A control cabinet stands on an open plinth, and all its cables come in from below. Design the plate that closes its underside.

1. The cabinet's shell is folded from 2 mm steel sheet, 944 mm wide and 228 mm deep outside, with bends of 4 mm outer radius. The plate goes under its lower edge.
2. Six motor drives stand in a row inside, at 60, 180 and 300 mm either side of the middle. Their terminals are 100 mm in front of the cabinet's back. Each needs an M25 cable gland straight below.
3. Two more M25 glands are needed for the supply and a resistor, and seven M16 glands for signals and earth.
4. Gland nuts are up to 37 mm across corners and need a spanner.
5. Protection IP54.
6. 20 a year.

The plate closes the shell and holds 15 glands. It is 2 mm DC01 like the shell, so the two weld without one burning through first. It measures 944 x 228 mm with 4 mm corners, and so follows the shell's outline for a continuous weld.

All the glands lie in one row, 100 mm from the back, under the drive terminals. The six motor glands sit straight below their drives at 120 mm pitch. Six M16 glands go in between and beside them, which makes the pitch 60 mm and leaves room for a spanner on every nut. The supply, resistor and earth glands extend the row at its ends, to 420 mm either side of the middle.

Holes are 25.5 and 16.5 mm, small enough for the glands' own faces to seal. The laser cuts outline and holes together.

The part in build123d (millimetres):

```python
"""Cabinet floor.

X and Y are the machine's: the cabinet's middle lies at x = 765 and its back at y = -930, with the front toward -Y. Z is the plate's own: its underside is z = 0.
"""

from build123d import *

CUT = Mode.SUBTRACT
FRAME_W = 1530
COLUMN_W = 290
MID_X = FRAME_W / 2
WINDOW_W = FRAME_W - 2 * COLUMN_W
CABINET_BACK = -930
DOOR_Y = -1180
DOOR_D = 20
DOOR_GAP = 2
SHEET = 2
SHIM = (40, 3)  # size and thickness; the cabinet stands between two columns of the machine, with a gap for one shim at each side
CABINET_W = WINDOW_W - 2 * SHIM[1]
CABINET_D = CABINET_BACK - DOOR_Y - DOOR_D - DOOR_GAP
GLAND_Y, GLAND_X = -1030, [MID_X + 60 * i for i in (*range(-6, 8), -7)]
GLANDS = {25: GLAND_X[1:12:2] + GLAND_X[12::2], 16: GLAND_X[:12:2] + GLAND_X[13:14]}  # by thread: motors, supply and resistor; signals and earth


def field(x, y, plane=Plane.XY, radius=0):
    """A rectangle between two x and two y."""
    with BuildSketch(plane) as s:
        with Locations((sum(x) / 2, sum(y) / 2)):
            RectangleRounded(abs(x[1] - x[0]), abs(y[1] - y[0]), radius) if radius else Rectangle(abs(x[1] - x[0]), abs(y[1] - y[0]))
    return s.sketch


def discs(d, points=((0, 0),), plane=Plane.XY):
    with BuildSketch(plane) as s:
        with Locations(*points):
            Circle(d / 2)
    return s.sketch


def pierce(sketch, reach=400):
    """Cuts a sketch through the piece that is being built, to both sides."""
    extrude(sketch, reach, both=True, mode=CUT)


def around(centre, length):
    return centre - length / 2, centre + length / 2


holes = {d: [(x, GLAND_Y) for x in xs] for d, xs in GLANDS.items()}

with BuildPart() as p:
    extrude(field(around(MID_X, CABINET_W), (CABINET_BACK - CABINET_D, CABINET_BACK), radius=2 * SHEET), SHEET)
    for d, points in holes.items():
        pierce(discs(d + 0.5, points))

result = p.part
```
